Please design the dial ring of a 600 mm wall clock. It shows minutes and hours, and its open middle frames a display of turning gears. We have no budget for another large mould.

Heights are from the dial's underside, angles from three o'clock.

- Outside, it lies on a ledge from radius 248.3 to 262.5 mm, where a plastic wall rises.
- Three keys on the ledge, 2.5 mm wide and 2.7 mm high, reach in to radius 258 mm at 90, 200 and 340°.
- Inside, it rests on a plastic rim from radius 150.5 to 152.5 mm, which must stay hidden.
- A ring at radius 255 to 258 mm presses on its face, 3 mm up, with 100 N.
- The hands reach 126 and 194 mm.

The gears fill the middle out to about 143 mm, and most of them must show. The inner edge should suit the gear theme. Rooms range from 5 to 35 °C and 30 to 80 % humidity. Volume: 30,000 a year.

Cut board needs no mould, so the dial is 3 mm MDF, routed and painted.

Board swells in damp air: 0.4 % of the 261 mm radius is 1.0 mm, while the plastic wall shrinks about 0.35 mm in the cold. The edge therefore stays 1.5 mm short of the wall. The notches are 2.8 mm wide, which centres the dial on the keys, and 5 mm deep, which leaves 2 mm beyond each key for growth. Their uneven spacing lets the dial, face up, fit only one way round.

The inner edge has 42 teeth with tips at 138 mm and roots at 147 mm. Even at the roots the board covers the supporting rim by 3.5 mm. The tooth gaps have 1.2 mm inside corners for a small router cutter.

Sixty ticks, a minute track at 234 mm and twelve 6 mm hour dots are engraved 0.6 mm deep, so 2.4 mm of board remains beneath them.

CAD program (FreeCAD, mm):

```python
"""Dial."""

import FreeCAD as App
import Part
from FreeCAD import Vector

LENS_R = 261
BOARD_T, BOARD_FILLET = 3, 1.2
DIAL_KEY_L, DIAL_KEY_W, DIAL_KEYS = 5, 2.5, (90, 200, 340)  # three keys centre it, one way round
DIAL_NOTCH = (len(DIAL_KEYS), LENS_R, LENS_R - DIAL_KEY_L, DIAL_KEY_W + 0.3, DIAL_KEY_W + 0.3)
DIAL_TEETH, DIAL_PHASE = (42, 138, 147, 11.5, 8), 1
TICK_R, TRACK_R = 227, 234
LINE_W, DOT_D, ENGRAVE = 1, 6, 0.6  # engraved at the cutters' sizes
MINUTES, HOURS = 60, 12

ORIGIN, Z_AXIS = Vector(0, 0, 0), Vector(0, 0, 1)


def tooth_gap(teeth, run_out=3):
    """Corners of the gap on the x axis, anticlockwise, with its flanks run out past the tooth tips."""
    _, tip, root, mouth, bottom = teeth
    over, side = run_out / abs(tip - root), 1 if tip > root else -1
    x, y = tip + (tip - root) * over, side * (mouth + (mouth - bottom) * over) / 2
    return [(x, y), (root, side * bottom / 2), (root, -side * bottom / 2), (x, -y)]


def gap_cutter(teeth):
    _, _, root, *_ = teeth
    points = [Vector(x, y, 0) for x, y in tooth_gap(teeth)]
    gap = Part.Face(Part.makePolygon(points + points[:1])).extrude(Vector(0, 0, BOARD_T))
    corners = [
        e
        for e in gap.Edges
        if abs(e.CenterOfMass.x - root) < 1e-6 and abs(e.CenterOfMass.z - BOARD_T / 2) < 1e-6
    ]
    return gap.makeFillet(BOARD_FILLET, corners)  # the cutter's corners


count, tip, *_ = DIAL_TEETH
dial = Part.makeCylinder(LENS_R, BOARD_T).cut(Part.makeCylinder(tip, BOARD_T))
dial = dial.rotated(ORIGIN, Z_AXIS, DIAL_KEYS[0])  # the seams fall in a notch and a gap

gap = gap_cutter(DIAL_TEETH)
cutters = []
for i in range(count):
    angle = DIAL_PHASE + (i + 0.5) * 360 / count
    cutters.append(gap.rotated(ORIGIN, Z_AXIS, angle))

notch = gap_cutter(DIAL_NOTCH)
for angle in DIAL_KEYS:
    cutters.append(notch.rotated(ORIGIN, Z_AXIS, angle))

dial = dial.cut(cutters)

# minute track, ticks and hour dots
floor = BOARD_T - ENGRAVE
track = Part.makeCylinder(TRACK_R + LINE_W / 2, ENGRAVE, Vector(0, 0, floor)).cut(
    Part.makeCylinder(TRACK_R - LINE_W / 2, ENGRAVE, Vector(0, 0, floor))
)

# a tick has a round inner end and runs out into the track
x, y = TICK_R + LINE_W / 2, LINE_W / 2
tick_end = Part.Arc(Vector(x, y, floor), Vector(TICK_R, 0, floor), Vector(x, -y, floor)).toShape()
tick_sides = Part.makePolygon(
    [Vector(x, -y, floor), Vector(TRACK_R, -y, floor), Vector(TRACK_R, y, floor), Vector(x, y, floor)]
)
tick = Part.Face(Part.Wire([tick_end] + tick_sides.Edges)).extrude(Vector(0, 0, ENGRAVE))
ticks = [tick.rotated(ORIGIN, Z_AXIS, i * 360 / MINUTES) for i in range(MINUTES)]

dot = Part.makeCylinder(DOT_D / 2, ENGRAVE, Vector(-TRACK_R, 0, floor))  # its seam falls in a tick
dots = [dot.rotated(ORIGIN, Z_AXIS, i * 360 / HOURS) for i in range(HOURS)]

engraving = track.multiFuse(ticks + dots)

result = dial.cut(engraving).removeSplitter()
Part.show(result)
```
